Behind a 60 mm square servo motor, a brake 50 mm across reaches z = 22.5 and an encoder board with its folded ribbon reaches z = 35.8; both need a cover that keeps out water jets. It sits at z = 0 on a shield with a 53.97 mm spigot 4.5 mm high and an O-ring round it, where M3 heads 3 mm high stand at (16.5, 26.5) and its quarter turns, and it is held by M3 screws from behind at their mirror images. On the face x = −30 a socket needs a 14 × 6 mm window at z = 26.5 and two M2 screws at y = ±10.5, z = 19.5. A straight key must reach screws on a 70 mm circle at 45° past all four corners; 800 are needed a year.

For 800 a year I cut the cap from 6061 square bar: bored first, then milled to the motor's section with its four recessed corners, which let the key past.

The bore is 51 mm, 0.5 mm clear of the brake all round, and opens to 54 mm over the first 5 mm for the spigot and its O-ring. It ends at z = 36, just beyond the ribbon, with a 3 mm floor, so the cap is 39 mm long.

At the flats the wall is 3 mm round the spigot and 4.5 mm beyond it, and thicker to either side. At the socket's screws it is over 6 mm, so M2 holes drilled 5.4 mm deep stay blind and watertight.

Notches 4 mm high at the joint face clear the shield's screw heads, and leave 0.9 mm of wall round the O-ring at their deepest. Four more at the rear sink the cap's own heads below the end face. The rear edge is rounded by 1 mm.

CAD program (FreeCAD, mm):

```python
"""Rear cap. A deep cup over brake and encoder, notched for the heads of the corner screws. Origin: the joint face."""

import math
import FreeCAD as App
import Part
from FreeCAD import Vector

EDGE = 0.5
PITCH = {2: 0.4, 2.5: 0.45, 3: 0.5, 4: 0.7, 5: 0.8, 6: 1.0}
CLEARANCE = {2: 2.2, 2.5: 2.7, 3: 3.4, 4: 4.5, 5: 5.5, 6: 6.6}
MOUTH = 0.3  # chamfer of a tapped hole
RUN_OUT = 3  # pitches drilled below a blind thread
HUB_W = 57
COVER_T = 6
FLANGE_T = 8
ADAPTER_T = 10
MOTOR_W = 60
MOTOR_FLANGE_T = 8
HOUSING_L, SHIELD_T, CAP_L = 64, 4, 39
FLUTE, FLUTE_SLANT, FLUTE_R, RIB_R = 19.5, 4.5, 3.1, 1.5  # the recessed corners, with slanted floors
TIE_X, TIE_Y = 16.5, 26.5
TIES = [(-TIE_X, -TIE_Y), (TIE_Y, -TIE_X), (TIE_X, TIE_Y), (-TIE_Y, TIE_X)]
CAP_SCREWS = [(-x, y) for x, y in TIES]
HEAD_NOTCH, CAP_NOTCH, NOTCH_H, CAP_EDGE_R = 3.3, 4, 4, 1
MOTOR_BORE = 54
JOINT_SPIGOT = 4.5
CAP_BORE, CAP_FLOOR = 51, 3
ENCODER_SCREW, ENCODER_SLOT, ENCODER_SLOT_Z = (10.5, 0), (14, 6), 7  # in line with the board's header
SLOT_R = 2
SOCKET_THREAD = 4.2
HUB_Z = COVER_T  # from here on, heights in the whole drive; the cap uses only ENCODER_Z - CAP_Z, which is 19.5
RIM_Z = HUB_Z + HUB_W
ADAPTER_Z = RIM_Z + FLANGE_T
MOTOR_Z = ADAPTER_Z + ADAPTER_T
HOUSING_Z = MOTOR_Z + MOTOR_FLANGE_T
SHIELD_Z = HOUSING_Z + HOUSING_L
CAP_Z = SHIELD_Z + SHIELD_T
ENCODER_Z = MOTOR_Z + 95.5


def rounded(corners):
    """A face in XY from its corners (x, y, radius)."""
    points = [Vector(x, y, 0) for x, y, _ in corners]
    arcs = []
    for k, (x, y, radius) in enumerate(corners):
        here = points[k]
        back = (points[k - 1] - here).normalize()
        ahead = (points[(k + 1) % len(points)] - here).normalize()
        half = back.getAngle(ahead) / 2
        reach = radius / math.tan(half)
        middle = (back + ahead).normalize() * (radius / math.sin(half) - radius)
        arcs.append((here + back * reach, here + middle, here + ahead * reach))
    edges = []
    for k, arc in enumerate(arcs):
        edges.append(Part.Arc(*arc).toShape())
        start, end = arc[2], arcs[(k + 1) % len(arcs)][0]
        if start.distanceToPoint(end) > 1e-6:
            edges.append(Part.LineSegment(start, end).toShape())
    return Part.Face(Part.Wire(edges))


def rounded_rectangle(x, y, width, height, radius):
    """A rounded rectangle in XY, centred on (x, y)."""
    w, h = width / 2, height / 2
    return rounded([(x + w, y - h, radius), (x + w, y + h, radius), (x - w, y + h, radius), (x - w, y - h, radius)])


def four_corners(corners):
    """The whole outline from the corners of its first quadrant, by quarter turns."""
    outline = []
    for _ in range(4):
        outline += corners
        corners = [(-y, x, radius) for x, y, radius in corners]
    return rounded(outline)


def tapped(size, depth):
    """The cutter of a tapped hole that goes down from z = 0."""
    core, drilled = size - PITCH[size], depth + RUN_OUT * PITCH[size]
    top, down = Vector(0, 0, 0), Vector(0, 0, -1)
    mouth = Part.makeCone(size / 2 + MOUTH, size / 2, MOUTH, top, down)
    thread = Part.makeCylinder(size / 2, depth, top, down)
    drill = Part.makeCylinder(core / 2, drilled, top, down)
    return mouth.multiFuse([thread, drill]).removeSplitter()


def motor_outline():
    """The motor's square section with its four recessed corners."""
    half = MOTOR_W / 2
    return four_corners([
        (half, FLUTE, RIB_R),
        (FLUTE + FLUTE_SLANT, FLUTE, FLUTE_R),
        (FLUTE, FLUTE + FLUTE_SLANT, FLUTE_R),
        (FLUTE, half, RIB_R)])


def head_notches(screws, radius):
    """Room round the heads of the corner screws, open to the side and to the recessed corner."""
    size = 6 * radius
    notches = []
    for at in screws:
        x, y = [v + (size / 2 - radius) * (1 if v > 0 else -1) for v in at]
        notches.append(rounded_rectangle(x, y, size, size, radius))
    return notches


def side_face(out):
    """A plane parallel to the motor's -x side, looking outward: its x is the product's -y, its y is up."""
    turn = App.Rotation(Vector(0, -1, 0), Vector(0, 0, 1), Vector(-1, 0, 0), "ZXY")
    return App.Placement(Vector(-out, 0, 0), turn)


def pair(at, rise=0):
    return [(-at[0], at[1] + rise), (at[0], at[1] + rise)]


JOINT_SEAT = JOINT_SPIGOT + EDGE


def cap_top():
    """The motor's section, with each recessed corner widened round a screw's head."""
    half = MOTOR_W / 2
    x, y = TIE_Y - CAP_NOTCH, TIE_X - CAP_NOTCH
    return four_corners([
        (half, y, RIB_R),
        (x, y, CAP_NOTCH),
        (x, 2 * FLUTE + FLUTE_SLANT - x, RIB_R),
        (FLUTE, FLUTE + FLUTE_SLANT, FLUTE_R),
        (FLUTE, half, RIB_R)])


cap = motor_outline().extrude(Vector(0, 0, CAP_L - NOTCH_H))
top = cap_top().extrude(Vector(0, 0, NOTCH_H))
top.translate(Vector(0, 0, CAP_L - NOTCH_H))
top = top.makeFillet(CAP_EDGE_R, [e for e in top.Edges if e.BoundBox.ZMin > CAP_L - 0.01])
cap = cap.fuse(top).removeSplitter()

# the bore, with the joint's seat
bore = Part.makeCylinder(CAP_BORE / 2, CAP_L - CAP_FLOOR).multiFuse([
    Part.makeCylinder(MOTOR_BORE / 2, JOINT_SEAT),
    Part.makeCone(MOTOR_BORE / 2 + EDGE, MOTOR_BORE / 2, EDGE),
    Part.makeCone(CAP_BORE / 2 + EDGE, CAP_BORE / 2, EDGE, Vector(0, 0, JOINT_SEAT))]).removeSplitter()
cap = cap.cut(bore)

for notch in head_notches(TIES, HEAD_NOTCH):
    cap = cap.cut(notch.extrude(Vector(0, 0, NOTCH_H)))
for x, y in CAP_SCREWS:
    cap = cap.cut(Part.makeCylinder(CLEARANCE[3] / 2, CAP_L + 2, Vector(x, y, -1)))

side = side_face(MOTOR_W / 2)
slot = rounded_rectangle(0, ENCODER_Z + ENCODER_SLOT_Z - CAP_Z, *ENCODER_SLOT, SLOT_R)
slot = slot.extrude(Vector(0, 0, -MOTOR_W / 4))
cap = cap.cut(slot.transformed(side.toMatrix()))
for x, y in pair(ENCODER_SCREW, ENCODER_Z - CAP_Z):
    place = side * App.Placement(Vector(x, y, 0), App.Rotation())
    cap = cap.cut(tapped(2, SOCKET_THREAD).transformed(place.toMatrix()))

result = cap.removeSplitter()
Part.show(result)
```
